Upper shell of a toy spider's head, with face and jaws, used dry indoors, 30,000 a year; datum is the head's centre on the seam, x sideways, y rearward, z up, in mm. It closes on a lower shell 132 wide, from y=−46 to 48, with a 1.6 high lip 1.2 inside its edge, by 2.6 screws from below at (±38,−26) and (±35,35), the front ones also holding feelers (palps) by eyelets up to z=6; these leave at about (±44,−41), 9.5 wide and up to z=9. Through it pass four legs a side, 18 wide and 16.5 high, from (±52.5,−15), (±49,1), (±49,16) and (±43,26), headed −65°, −16.5°, 8° and 40° from sideways, whose 11 high heels lift with 4 N; a waist 26 wide and 10 high, its 2.2 thick, 34 wide flange at y=38.6, with lugs 8 wide and 2.2 high out to x=±28.5; and eight eyes on a 45° face 19.5 from the datum, at (±11.5,−8.5) Ø15, (±7.5,8.5) Ø9, (±22,8.5) Ø11 and (±12.5,26.5) Ø9, carried by tabs at (±35,−2,17).

Everything enters from below, so the shell is one open dome whose core leaves downward. At 30,000 a year it is injection moulded in PP, with a 2.2 mm wall. The knobs beside the jaws stand centred over their hollows, at y=−36.5, so that they too have 2.2 mm all round. If they stood 2.5 mm further forward over the same hollows, they would be 4.7 mm thick in front, 2.5 mm too much, and would sink there and slow the moulding.

- Legs and feelers leave through arches that follow their own section with 0.15 mm of play, so little of the inside shows.
- A 2 mm rib ends 0.2 mm above each heel and stops it from lifting.
- Two 1.6 mm ribs stand astride the waist's flange, 0.13 mm clear on each side.
- The four screw bosses run 1.7 mm below the seam, so they also locate the shell sideways.
- A rebate clears the lower shell's lip by 0.25 mm.
- The eye holes are 0.3 mm wider than the eyes' nominal diameters. They lie in low mounds on a raised face.
- The jaws are hollow too, and a 1.6 mm wall closes them off from the head.

Wrinkles cover the skin and fade toward the seam and round the eyes.

The part in FreeCAD (millimetres):

```python
"""Carapace."""

import math
import FreeCAD as App
import Part
from FreeCAD import Vector

WALL, INNER_WALL = 2.2, 1.6
DRAFT = 0.6  # of bosses, ribs and pockets
PLAY = 0.15  # between mouldings, a side
LEAD_IN = 0.4  # chamfer of bosses, pins and seats
LIP_HEIGHT, LIP_INSET, LIP_PLAY, LIP_DRAFT = 1.6, 1.2, 0.25, 3  # locating lip of the lower shells, and its play a side in the upper ones
WRINKLE = 1
FACE_RISE, FACE_WIDTH, SOCKET_WIDTH = 1.4, 50, 4.5  # the face is a raised shield, and each eye lies in a mound
CARAPACE = [(-2, 66.2, -46.2, 4, 48.2, 3.2), (3, 65.5, -45.5, 4, 47.5, 3.2), (10, 63, -41.5, 4, 45, 3.1), (17, 56, -35, 4, 42, 2.7), (23, 47, -30, 5, 39.5, 2.4),
            (31, 37.5, -23, 6, 35, 2.2), (38, 26.5, -13, 7, 28, 2.1), (41.5, 14, -3, 8, 19, 2), (42.8, 6, 3, 8, 13, 2)]
BELLY = [(3, 66.3, -46.3, 4, 48.3, 3.2), (-2, 65.6, -45.6, 4, 47.7, 3.2), (-8, 63.5, -44, 4, 47, 3.2), (-13, 59, -41, 4, 45.5, 3.2), (-16.5, 52, -37, 4, 43, 3.2),
         (-18, 45, -33, 4, 40, 3.2)]
JAW = [(24, 14, -2, 0, 30, 15, 2.2), (38, 15, -2, 0, 32, 16, 2.2), (47, 15.5, -2, 0, 30, 14, 2.2), (53, 13, -3.5, 0, 22, 11.5, 2.2), (59, 9, -6.5, 0, 13, 9, 2.2),
       (65, 5.5, -9.5, 8, 4.5, 4.5, 2.2)]
JAW_ROOT, JAW_DROOP = 48, 24  # where the jaws' rims leave the seam, and their slope
JAW_FLUTES, FLUTE = 7, 0.6  # wrinkles along each jaw, and their height
KNOB_AT, KNOB_D, KNOB_HEIGHT = (34.5, -36.5), 17, 14  # between jaw and palp; knob and hollow share this middle, for an even wall
PALP = [(26, 38, 0.5, 0, 6, 4.5, 2.3), (31, 40, 0.5, 0, 8, 7, 2.3), (37, 42.5, 0.5, 0, 9, 8, 2.3), (43, 44.5, 0.5, 0, 9.5, 8.5, 2.3),
        (49, 44.5, -5, -14, 9, 9.5, 2.3)]  # as far as it shapes the head
PALP_EYE_D = 10.5
PALP_EYE_HEIGHT = 6
NECK_WIDTH, NECK_HEIGHT, NECK_SPAN = 26, 10, (35, 60)  # half of the waist
FLANGE_WIDTH = 34
FLANGE_Y = 38.6

# root in the head, heading, level part from the root to the bend, slope
LEGS = {"front": ((52.5, -15), -65, 19.5, 37),
        "second": ((49, 1), -16.5, 23, 27),
        "third": ((49, 16), 8, 23, 31),
        "rear": ((43, 26), 40, 28, 50)}
LEG_ROOT = [(-2, 0, 0, -2, 8.5, 13.5, 2.4), (3, 0, 0, 0, 11.5, 15.5, 2.4), (8, 0, 0, 0, 14.2, 16.3, 2.4), (12, 0, 0, 0, 16.5, 16.4, 2.4), (16, 0, 0, 0, 18, 16.5, 2.4)]
THIGH = [(10, 0.6, 21, 16, 2.4), (26, 1, 22, 15.5, 2.4)]  # as far as it shapes the head
SIDE_LEAN = 9  # draft of the legs' flanks
WEB = 1.1
PEG_X = -4
PEG_D = 7
HEEL_HEIGHT, HEEL_PLAY = 11, 0.2  # the heel lies under a rib of the carapace
MOUNT_RIB = 2
PILOT_D = 2.1
BOSS_D = 5.6
SPIGOT_Z = -1.7
HEAD_PILOT = 16
FRONT_SCREW, REAR_SCREW = (PALP[0][1], -PALP[0][0]), (35, 35)  # the front ones pass the palps' eyes
EYE_TILT, EYE_PLATE = 45, 19.5
EYES = [(11.5, -8.5, 15, 18), (7.5, 8.5, 9, 18.5), (22, 8.5, 11, 16), (12.5, 26.5, 9, 11.5)]  # across, up, diameter, height of the dome's rim
EYE_SCREW = (35, -2)
EYE_TAB_Z = 17
FAR = 400
SECTOR = 20  # points in a patch of a shell's skin
UNDER_RIM = 0.6  # a hollow's arch starts so far below the rim

X_AXIS, Y_AXIS, Z_AXIS = Vector(1, 0, 0), Vector(0, 1, 0), Vector(0, 0, 1)


def tan(degrees):
    return math.tan(math.radians(degrees))


def toward(degrees):
    return complex(math.cos(math.radians(degrees)), math.sin(math.radians(degrees)))


def ramp(value, start, end):
    """0 before start, 1 past end, and smooth between them."""
    t = min(max((value - start) / (end - start), 0), 1)
    return t * t * (3 - 2 * t)


def both(*spots):
    """Each place on the right, and its twin on the left."""
    return [(side * x, y) for x, y in spots for side in (1, -1)]


def placed(shape, place):
    return shape.transformed(place.toMatrix())


def polygon_face(points):
    return Part.Face(Part.makePolygon([*points, points[0]]))


def post(d, z0, z1, at=(0, 0), draft=DRAFT, lead=0):
    """A round post or hole, d across at z0, that widens toward z1 by its draft. lead chamfers it at z0, or flares it if negative."""
    high, r = abs(z1 - z0), d / 2
    end = [(r - lead, 0), (r + abs(lead) * tan(draft), abs(lead))] if lead else [(r, 0)]
    profile = [(0, 0), *end, (r + high * tan(draft), high), (0, high)]
    way = math.copysign(1, z1 - z0)
    face = polygon_face([Vector(at[0] + out, at[1], z0 + way * up) for out, up in profile])
    return face.revolve(Vector(at[0], at[1], 0), Z_AXIS, 360)


def boss(end, root, at):
    return post(BOSS_D, end, root, at, lead=LEAD_IN)


def pilot(mouth, end, at, d=PILOT_D):
    """The hole that a screw cuts its thread in; it narrows from its mouth."""
    return post(d, mouth - math.copysign(LEAD_IN / 2, end - mouth), end, at, -DRAFT, -1.25 * LEAD_IN)


def block(wide, long, z0, z1, at=(0, 0), draft=DRAFT):
    """A block or pocket, wide x long at z0, that widens toward z1 by its draft."""
    high = abs(z1 - z0)
    x, y, more = wide / 2, long / 2, high * tan(draft)
    wedge = Part.makeWedge(-x, 0, -y, -y - more, -x - more, x, high, y, y + more, x + more)
    turn = App.Rotation(X_AXIS, math.copysign(90, z1 - z0))
    return placed(wedge, App.Placement(Vector(at[0], at[1], z0), turn))


def span(rows):
    return sum(math.dist(a[:3], b[:3]) for a, b in zip(rows, rows[1:]))


def row_at(rows, s):
    """The row so far along curves that pass through the given rows and never overshoot them."""
    steps = [math.dist(a[:3], b[:3]) for a, b in zip(rows, rows[1:])]
    ends = [0]
    for step in steps:
        ends.append(ends[-1] + step)
    rates = [[(v - u) / h for u, v in zip(a, b)] for a, b, h in zip(rows, rows[1:], steps)]
    slopes = [rates[0], *([2 * p * q / (p + q) if p * q > 0 else 0 for p, q in zip(a, b)] for a, b in zip(rates, rates[1:])), rates[-1]]
    k = min(sum(end <= s for end in ends), len(steps)) - 1
    t, h = (s - ends[k]) / steps[k], steps[k]
    return [(1 + 2 * t) * (1 - t) ** 2 * a + t * (1 - t) ** 2 * h * p + t * t * (3 - 2 * t) * b + t * t * (t - 1) * h * q
            for a, b, p, q in zip(rows[k], rows[k + 1], slopes[k], slopes[k + 1])]


def blend(rows, count):
    """Rows at even steps."""
    end = span(rows)
    return [row_at(rows, end * k / (count - 1)) for k in range(count)]


def oval(angle, fullness):
    """A point of the unit oval."""
    c, s = math.cos(angle), math.sin(angle)
    r = (abs(c) ** fullness + abs(s) ** fullness) ** (-1 / fullness)
    return r * c, r * s


def loft(sections):
    return Part.makeLoft(sections, True, False, False, 8)


def arch(row, skirt=0, swell=lambda u, v: 0, count=12):
    """A limb's section: an arch on a flat rim. With skirt, its flanks run on so far below the rim."""
    x, y, z, tilt, wide, high, fullness = row

    def point(side, rise):
        spot = complex(x, z) + toward(90 + tilt) * rise
        return Vector(spot.real, y + side, spot.imag)

    spots = [oval(math.pi * k / count, fullness) for k in range(count + 1)]
    points = [point(u * (wide / 2 + swell(u, v) - v * high * tan(SIDE_LEAN)), v * (high + swell(u, v))) for u, v in spots]
    feet = [point(side * (wide / 2 + skirt * tan(1)), -skirt) for side in (-1, 1) if skirt]
    corners = [points[-1], *feet, points[0]]
    curve = Part.BSplineCurve()
    curve.interpolate(Points=points, Parameters=[float(k) for k in range(count + 1)])
    return Part.Wire([curve.toShape(), *(Part.LineSegment(a, b).toShape() for a, b in zip(corners, corners[1:]))])


def fluted(rows):
    """A jaw's skin, with wrinkles that run to its tip."""
    flutes = lambda row: lambda u, v: FLUTE * row[4] / rows[0][4] * v * math.cos(JAW_FLUTES * math.acos(u) + math.sin(row[0] / 4) / 2) ** 2
    return loft([arch(row, swell=flutes(row), count=6 * JAW_FLUTES) for row in blend(rows, round(span(rows) / 2.5) + 2)])


def channel(rows, wall, start=-FAR, skirt=1):
    """The room that a wall leaves in a limb, open underneath, from x = start to where the limb gets too thin."""
    rows = blend(rows, round(span(rows) / 3) + 2)
    crown = [complex(r[0], r[2]) + toward(90 + r[3]) * r[5] for r in rows]
    inner = []
    for k, (x, y, z, tilt, wide, high, fullness) in enumerate(rows):
        a, b = max(k - 1, 0), min(k + 1, len(rows) - 1)
        way = (crown[b] - crown[a]) / toward(tilt)
        flare = (abs(rows[b][4] - rows[a][4]) / 2 + abs(rows[b][1] - rows[a][1])) / math.dist(rows[a][:3], rows[b][:3])
        wide, high = wide - 2 * wall * math.hypot(1, flare), high - wall * min(abs(way) / way.real, 1.8)
        foot = complex(x, z) - UNDER_RIM * toward(90 + tilt)
        if x >= start and wide > 2.4 and high > 1.2:
            inner.append([foot.real, y, foot.imag, tilt, wide + 2 * UNDER_RIM * tan(SIDE_LEAN), high + UNDER_RIM, fullness])
    return loft([arch(row, skirt, count=8) for row in inner])


def spline(points, start, end):
    """A cubic spline through points at whole parameters, with the given derivatives at its ends."""
    last = len(points) - 1
    steps = [start, *(b - a for a, b in zip(points, points[1:])), end]
    bends = [b - a for a, b in zip(steps, steps[1:])]
    pivots = [2.0]
    for k in range(1, last + 1):
        bends[k] = bends[k] - bends[k - 1] * (1 / pivots[-1])
        pivots.append((4 if k < last else 2) - 1 / pivots[-1])
    bends[last] = bends[last] * (1 / pivots[last])
    for k in range(last - 1, -1, -1):
        bends[k] = (bends[k] - bends[k + 1]) * (1 / pivots[k])
    poles = [points[0], points[0] + start * (1 / 3), *(points[k] - bends[k] for k in range(1, last)), points[last] - end * (1 / 3), points[last]]
    curve = Part.BSplineCurve()
    curve.buildFromPolesMultsKnots(poles, [4] + [1] * (last - 1) + [4], [float(k) for k in range(last + 1)], False, 3)
    return curve.toShape()


def loop(points, stretch):
    """A smooth closed outline through points, in stretches of so many of them."""
    spot = lambda k: points[k % len(points)]
    way = lambda k: ((spot(k + 1) - spot(k - 1)) * 8 - spot(k + 2) + spot(k - 2)) * (1 / 12)
    return Part.Wire([spline([spot(k + i) for i in range(stretch + 1)], way(k), way(k + stretch))
                      for k in range(stretch // 4, len(points), stretch)])


def dome(rows, wall=0, relief=lambda x, y, z: (0, 0), around=40, count=16):
    """A shell's skin through level outlines, or the room that a wall leaves in it. relief gives how far a point of the skin stands out sideways and upward."""
    rim, top, outlines = rows[0], abs(rows[-1][0]), []
    for k, (z, half, front, mid, rear, fullness) in enumerate(blend(rows, count)):
        half *= 1 - wall / rim[1]
        ahead, behind = (mid - front) * (1 - wall / (rim[3] - rim[2])), (rear - mid) * (1 - wall / (rim[4] - rim[3]))
        points = []
        for i in range(around):
            u, v = oval(2 * math.pi * i / around, fullness)
            spot = complex(half * u, v * (behind if v > 0 else ahead))
            out, lift = relief(spot.real, mid + spot.imag, z) if 0 < k < count - 1 else (0, 0)
            spot *= 1 + out / abs(spot)
            points.append(Vector(spot.real, mid + spot.imag, z * (1 - wall / top) + lift))
        outlines.append(loop(points, SECTOR))
    return loft(outlines)


def seam_step(rows, inset, high):
    """What lies inside a shell's rim by inset, up to high."""
    _, half, front, mid, rear, fullness = min(blend(rows, 400), key=lambda row: abs(row[0]))
    gaps = [(z, inset + z * tan(LIP_DRAFT)) for z in (-1, high)]
    return dome([(z, half - gap, front + gap, mid, rear - gap, fullness) for z, gap in gaps], count=2)


def rebate(lower):
    """The room for a lower shell's lip in the upper one. It is taken from the lower shell's own outline, so its play is even all round."""
    return seam_step(lower, LIP_INSET - LIP_PLAY, LIP_HEIGHT + LIP_PLAY)


def upper_rows(run, slope):
    """A leg's rows, from its root to past the bend."""
    rows = list(LEG_ROOT)
    for along, share, *size in THIGH:
        spot = run + along * toward(slope)
        rows.append((spot.real, 0, spot.imag, share * slope, *size))
    return rows


def leg_place(root, heading, side):
    """On the head; side 1 is +x."""
    return App.Placement(Vector(side * root[0], root[1], 0), App.Rotation(Z_AXIS, 90 + side * (heading - 90)))


def at_each_leg(shape):
    return [placed(shape, leg_place(root, heading, side)) for root, heading, _, _ in LEGS.values() for side in (1, -1)]


FORWARD = App.Placement(Vector(), App.Rotation(Z_AXIS, -90))  # turns a limb's x toward the front
EYE_PLANE = App.Placement(Vector(), App.Rotation(X_AXIS, 90 - EYE_TILT)) * App.Placement(Vector(0, 0, EYE_PLATE), App.Rotation())
TO_EYE_PLANE = EYE_PLANE.inverse()


def shoulders(x, y, z):
    """A ridge runs from the crown of the head to each leg."""
    ridge = 0
    for root, heading, _, _ in LEGS.values():
        spot = complex(abs(x) - root[0], y - root[1]) / toward(heading)
        ridge = max(ridge, ramp(abs(spot.imag), 10, 0) * ramp(spot.real, -16, 6))
    return 3 * ridge * ramp(z, 3, 14)


def eye_mounds(x, y, z):
    """1 at an eye's edge, and 0 beyond its mound."""
    up = TO_EYE_PLANE.multVec(Vector(x, y, z)).y
    return max(ramp(math.hypot(abs(x) - at, up - high) - d / 2, SOCKET_WIDTH, 0.5) for at, high, d, _ in EYES) * ramp(y, 6, 0)


def head_form(x, y, z):
    """What both faces of the wall follow: the shoulders, the mounds, and the shield that runs from the eyes down to the jaws."""
    up, mound = TO_EYE_PLANE.multVec(Vector(x, y, z)).y, eye_mounds(x, y, z)
    shield = ramp(abs(x), FACE_WIDTH / 2 + 3, FACE_WIDTH / 2 - 2) * ramp(z, 4, 11) * ramp(up, 14, 4) * ramp(y, 6, 0)
    return 0, shoulders(x, y, z) + FACE_RISE * max(mound, 0.6 * shield + 0.4 * mound) * ramp(z, 41, 35)


def head_skin(x, y, z):
    """Wrinkles run down from the crown, crossed by finer ones; they fade round the eyes."""
    angle = math.atan2(abs(x), CARAPACE[0][3] - y)
    wave = 0.2 + 0.5 * math.cos(42 * angle + 1.5 * math.sin(7 * angle) + math.sin(z / 5))
    depth = WRINKLE * ramp(z, 2, 9) * ramp(z, 42, 33) * (0.3 + 0.7 * ramp(angle, 0.4, 0.8)) * (1 - 0.8 * eye_mounds(x, y, z))
    return depth * wave, depth * (wave + 0.15 + 0.35 * math.cos(z / 1.1 + 2.5 * math.sin(11 * angle))) + head_form(x, y, z)[1]


def neck_way(play):
    """The room for the upper half of the waist, with play all round."""
    r = NECK_HEIGHT + UNDER_RIM + play
    a = NECK_WIDTH / 2 + play - r
    spot = lambda x, z: Vector(x, 0, z - UNDER_RIM)
    slot = Part.Wire([Part.LineSegment(spot(-a, r), spot(a, r)).toShape(),
                      Part.Arc(spot(a, r), spot(a + r, 0), spot(a, -r)).toShape(),
                      Part.LineSegment(spot(a, -r), spot(-a, -r)).toShape(),
                      Part.Arc(spot(-a, -r), spot(-a - r, 0), spot(-a, r)).toShape()])
    ends = NECK_SPAN[0] - 1, NECK_SPAN[1] + 2
    length = block(FAR, ends[1] - ends[0] - 0.2, NECK_HEIGHT + 1, -(3 - play / 4), (0, sum(ends) / 2))
    return Part.Face(slot).extrude(Vector(0, FAR, 0)).common(length)


def saddles():
    """Two ribs with the waist's flange between them; they end clear of its lugs."""
    gap = WALL / 2 + PLAY + INNER_WALL / 2
    return [block(FLANGE_WIDTH + 2, INNER_WALL, WALL + 2 * PLAY, 40, (0, FLANGE_Y + side * gap)) for side in (1, -1)]


def jaw_rim(rise=0):
    """All that lies under the carapace's rim, which droops along the jaws."""
    tip = -JAW[-1][0] - 1
    low = rise + (tip + JAW_ROOT) * tan(JAW_DROOP)
    profile = [(FAR, rise), (-JAW_ROOT, rise), (tip, low), (-FAR, low), (-FAR, -FAR), (FAR, -FAR)]
    return polygon_face([Vector(-FAR / 2, y, z) for y, z in profile]).extrude(Vector(FAR, 0, 0))


def jaws(shape):
    return [placed(limb, FORWARD) for limb in (shape, shape.mirror(Vector(), Y_AXIS))]


def knobs(wall=0):
    """The knobs beside the jaws, or their hollows; they start under the seam."""
    top, side = Vector(0, 0, KNOB_HEIGHT - wall), Vector(KNOB_D / 2 - wall, 0, 0)
    quarter = Part.ArcOfEllipse(Part.Ellipse(top, side, Vector()), 0, math.pi / 2)
    profile = Part.Wire([quarter.toShape(), Part.LineSegment(side, Vector()).toShape(), Part.LineSegment(Vector(), top).toShape()])
    knob = Part.Face(profile).revolve(Vector(), Z_AXIS, 360)
    return [placed(knob, App.Placement(Vector(x, y, -1), App.Rotation(Z_AXIS, 90))) for x, y in both(KNOB_AT)]


def leg_arches(play=PLAY, skirt=12):
    """Where the legs and palps leave the head."""
    arches = []
    for root, heading, run, slope in LEGS.values():
        way = channel(upper_rows(run, slope), -play, skirt=skirt)
        arches += [placed(way, leg_place(root, heading, side)) for side in (1, -1)]
    return [*arches, *jaws(channel(PALP, -play, start=PALP[1][0], skirt=skirt))]


def eye_holes(start, end):
    return [placed(post(d + 2 * PLAY, start, end, (side * x, up), 0), EYE_PLANE) for x, up, d, _ in EYES for side in (1, -1)]


HEAD_SCREWS = both(FRONT_SCREW, REAR_SCREW)


def make_carapace():
    right, left = jaws(channel(JAW, WALL, start=JAW[0][0] + 4))
    room = right.fuse(left)
    room = room.cut(block(FAR, INNER_WALL, -1, 20, (0, CARAPACE[0][2])))  # closes the jaws off from the head
    room = room.fuse(dome(CARAPACE, WALL, head_form, around=80, count=20))
    room = room.fuse(knobs(WALL))
    room = room.fuse([jaw_rim(), rebate(BELLY)])
    room = room.fuse(leg_arches())
    room = room.cut(saddles())
    room = room.fuse(neck_way(PLAY))
    room = room.cut([boss(SPIGOT_Z, 40, at) for at in HEAD_SCREWS])
    room = room.cut(at_each_leg(block(MOUNT_RIB, PEG_D, HEEL_HEIGHT + HEEL_PLAY, 40, (PEG_X, 0))))
    room = room.cut([boss(EYE_TAB_Z, 45, at) for at in both(EYE_SCREW)])
    room = room.cut([block(PALP_EYE_D, WEB, PALP_EYE_HEIGHT, 30, at) for at in both(FRONT_SCREW)])  # a palp's eye stops on this rib
    room = room.fuse([pilot(SPIGOT_Z, HEAD_PILOT, at) for at in HEAD_SCREWS])
    room = room.fuse([pilot(EYE_TAB_Z, EYE_TAB_Z + 10, at) for at in both(EYE_SCREW)])

    carapace = dome(CARAPACE, relief=head_skin, around=160, count=30)
    carapace = carapace.fuse([jaw.cut(jaw_rim(-0.5)) for jaw in jaws(fluted(JAW))])
    carapace = carapace.fuse(knobs())
    carapace = carapace.cut(room)
    carapace = carapace.cut(eye_holes(0, 30))
    return carapace.removeSplitter()


result = make_carapace()
Part.show(result)
```
